Inside a robot gripper a small motor drives a worm shaft through one pair of gears. This is the larger gear, 300 a year. Heights are from its lower face.

- Pinion: 18 teeth, module 0.3, 20 degrees, 3.5 mm wide, 13.5 mm from the worm's axis. The ratio is 4:1.
- Worm shaft: 7.47 mm diameter from 3.5 mm upward, with a 2 mm cross hole at 8 mm. The gear must not slip on it in either direction.
- A thrust bearing of 12 mm diameter sits on the same shaft and reaches 3.5 mm above the lower face. It must not touch the gear.
- Room: a 22.8 mm bore around it. As the gripper shuts, the two toothed sectors that the worm drives swing down into this bore. They leave about 7.5 mm of height at the teeth, and 15.5 mm at 12 mm across.
- Motor torque is 0.33 Nm at most, in short squeezes, at up to 3,800 rpm. The gears run in grease.

A ratio of 4:1 with 18 teeth on the pinion means 72 teeth. Their tips lie on 22.2 mm, which leaves 0.3 mm to the bore around them.

At 0.33 Nm the pinion pushes with 0.33 / 0.0027 = 122 N. On teeth this small that makes about 122 / (3.5 × 0.3 × 0.43) = 270 MPa at the roots. So the wheel is 16MnCr5, turned and hobbed, with only the teeth case-hardened. The hub stays soft for its reamed pin hole.

The thrust bearing stands where the wheel's middle would be. The wheel is therefore dished from below, 13 mm wide and 4 mm deep, and clears the bearing by 0.5 mm on top and at the side. A raised web, 17 mm across and 5.8 mm high, carries the rim over it.

Above, a 12 mm hub rises to 10.2 mm for the cross pin. The wheel's torque is 1.32 Nm, which loads the 2 mm pin with 177 N at each side of the shaft, or 56 MPa.

CAD program (build123d, mm):

```python
"""Spur wheel."""

import math
from build123d import *

SPUR_MODULE = 0.3
WHEEL_TEETH = 72
SPUR_W = 3.5
SPUR_LASH = 0.03
WHEEL_BORE, WHEEL_HUB_R, WHEEL_HUB_H, WHEEL_PIN_Z = 7.5, 6, 10.2, 8
WHEEL_RECESS, WHEEL_WEB = (6.5, 4), (8.5, 5.8)  # radius and height: the wheel is dished over the lower thrust bearing
UP = (Align.CENTER, Align.CENTER, Align.MIN)


def polar(r, angle):
    return r * math.cos(math.radians(angle)), r * math.sin(math.radians(angle))


def around(count, start=0):
    return [start + 360 * k / count for k in range(count)]


def on_rim(r, z, angles):
    """Places round a cylinder; their z points outward."""
    return [Rot(0, 0, a) * Pos(r, 0, z) * Rot(0, 90, 0) for a in angles]


def half_section(*points):
    """The sketch of a turned piece: (r, z), or (r, z, chamfer)."""
    out = []
    for k, p in enumerate(points):
        here = Vector(*p[:2])
        out += [here + (Vector(*points[j % len(points)][:2]) - here).normalized() * p[2] for j in (k - 1, k + 1)] if len(p) > 2 else [here]
    return Plane.XZ * Face(Wire.make_polygon(out))


def bore(places, *profile):
    """Cuts a turned hole of (r, z) at each place."""
    tool = Solid.revolve(half_section((0, profile[0][1]), *profile, *([(0, profile[-1][1])] if profile[-1][0] else [])), 360, Axis.Z)
    add([at * tool for at in places], mode=Mode.SUBTRACT)


def drilled(places, d, depth):
    bore(places, (d / 2, 0), (d / 2, -depth))


def gear_outline(module, teeth, backlash):
    """Involute teeth of 20 degrees, with a gap on +x."""
    pitch, pressure = module * teeth / 2, math.radians(20)
    base, root, tip = pitch * math.cos(pressure), pitch - 1.25 * module, pitch + module
    involute = lambda a: math.tan(a) - a
    half = lambda r: math.degrees((math.pi * module / 2 - backlash) / (2 * pitch) + involute(pressure) - involute(math.acos(min(base / r, 1))))
    radii, edges = [root + (tip - root) * k / 4 for k in range(5)], []
    for middle in around(teeth, 180 / teeth):
        rise, fall = [polar(r, middle - half(r)) for r in radii], [polar(r, middle + half(r)) for r in reversed(radii)]
        edges += [Edge.make_spline([Vector(p) for p in rise]), Edge.make_line(rise[-1], fall[0]), Edge.make_spline([Vector(p) for p in fall]), Edge.make_line(fall[-1], polar(root, middle + 360 / teeth - half(root)))]
    return Face(Wire(edges))


with BuildPart() as wheel:
    extrude(gear_outline(SPUR_MODULE, WHEEL_TEETH, SPUR_LASH), SPUR_W)
    Cylinder(*WHEEL_WEB, align=UP)
    chamfer(wheel.edges().sort_by(Axis.Z)[-1], 0.5)
    Cylinder(WHEEL_HUB_R, WHEEL_HUB_H, align=UP)
    Cylinder(*WHEEL_RECESS, align=UP, mode=Mode.SUBTRACT)
    drilled([Pos(0, 0, WHEEL_HUB_H)], WHEEL_BORE, WHEEL_HUB_H)
    drilled(on_rim(WHEEL_HUB_R, WHEEL_PIN_Z, [0]), 1.98, 2 * WHEEL_HUB_R)

result = wheel.part
```
